We need the threaded mouth of a glass kerosene bowl. The burner screws into it and is taken out at every refill. Heights count from the seat, the plane on which the burner's shoulder rests.

The burner's thread is 30.2 mm over the crests, 0.7 mm deep, 2 mm pitch, and lies 1.5 to 7.5 mm below the seat. Its shoulder is flat out to a radius of about 16.7 mm. The burner's body reaches 9.5 mm down and needs an open way into the bowl. The glass neck's top is 0.4 mm below the seat and 36.6 mm across outside. Under its rim the neck has a waist, 38.6 mm across outside, from 7.4 to 10.9 mm down.

The glassworks can work to an insert, or we can fit the piece afterwards; the joint is yours. It carries 16 N when the full lamp is lifted by its burner, and 2 N·m of hand tightening. It sees kerosene and warmth. 50,000 a year.

The piece has to hold in glass for good, so I let the glassworks mould the neck round it. That asks for a shape that hot glass can lock on to. It is a flanged cup drawn from 0.4 mm brass sheet, with its floor punched out and the rest of the floor turned outward as a lip.

The lip reaches a radius of 17.3 mm, 1.6 mm beyond the wall, and leaves 2 mm of glass outside it. The thread is rolled inward, so its back is a helical groove that fills with glass. The groove alone would let the bushing unscrew, but the lip blocks the axial travel, so it cannot turn.

The bore is 30.6 mm and narrows to 29.2 mm at the thread's crests, which leaves the burner 0.2 mm a side. The 36 mm flange covers the neck's top to within 0.3 mm of its edge and gives the burner a metal seat. Brass shrinks more than glass on cooling, so the ring does not force the neck outward.

The part in CadQuery (millimetres):

```python
"""Bushing."""

import math
import cadquery as cq

SHEET = 0.4
THREAD_D = 30.2  # No. 2 burner thread, 1-3/16 in, rolled
THREAD_PITCH, THREAD_DEPTH, THREAD_PLAY = 2, 0.7, 0.2  # the play is a side
THREAD_Z = (-7.5, -1.5)
BUSH_R, BUSH_FLANGE_R = THREAD_D / 2 + THREAD_PLAY, 18
BUSH_LIP_R, BUSH_H, BUSH_CORNER = 17.3, 10.5, 1  # the lower lip is buried in the glass


def rolled_thread(radius, depth):
    """A length of wall of that outer radius, with a round right-hand thread rolled outward (depth > 0) or inward."""
    low, high = THREAD_Z
    steps = round(12 * (high - low) / THREAD_PITCH)
    outer, inner = [], []
    for step in range(steps + 1):
        z = low + (high - low) * step / steps
        rise = depth / 2 * math.sin(math.pi / 2 * min(step / 4, (steps - step) / 4, 1)) ** 2  # runs out at both ends
        angle = 2 * math.pi * z / THREAD_PITCH
        center = cq.Vector(abs(rise) * math.cos(angle), abs(rise) * math.sin(angle), z)
        outer.append(cq.Wire.makeCircle(radius + rise, center, cq.Vector(0, 0, 1)))
        inner.append(cq.Wire.makeCircle(radius + rise - SHEET, center, cq.Vector(0, 0, 1)))
    core = cq.Workplane(obj=cq.Solid.makeLoft(inner))
    return cq.Workplane(obj=cq.Solid.makeLoft(outer)).cut(core)


def thread_zone():
    """The room that the threaded length of a wall takes."""
    return cq.Workplane("XY", origin=(0, 0, THREAD_Z[0])).circle(THREAD_D).extrude(THREAD_Z[1] - THREAD_Z[0])


bushing = (
    cq.Workplane("XZ")
    .moveTo(BUSH_LIP_R, -BUSH_H)
    .lineTo(BUSH_R + BUSH_CORNER, -BUSH_H)
    .tangentArcPoint((BUSH_R, -BUSH_H + BUSH_CORNER), relative=False)
    .lineTo(BUSH_R, -BUSH_CORNER)
    .tangentArcPoint((BUSH_R + BUSH_CORNER, 0), relative=False)
    .lineTo(BUSH_FLANGE_R, 0)
    .lineTo(BUSH_FLANGE_R, -SHEET)
    .lineTo(BUSH_R + BUSH_CORNER, -SHEET)
    .tangentArcPoint((BUSH_R + SHEET, -BUSH_CORNER), relative=False)
    .lineTo(BUSH_R + SHEET, -BUSH_H + BUSH_CORNER)
    .tangentArcPoint((BUSH_R + BUSH_CORNER, -BUSH_H + SHEET), relative=False)
    .lineTo(BUSH_LIP_R, -BUSH_H + SHEET)
    .close()
    .revolve(360, (0, 0, 0), (0, 1, 0))
    .cut(thread_zone())
    .union(rolled_thread(BUSH_R + SHEET, -THREAD_DEPTH))
)

result = bushing
```
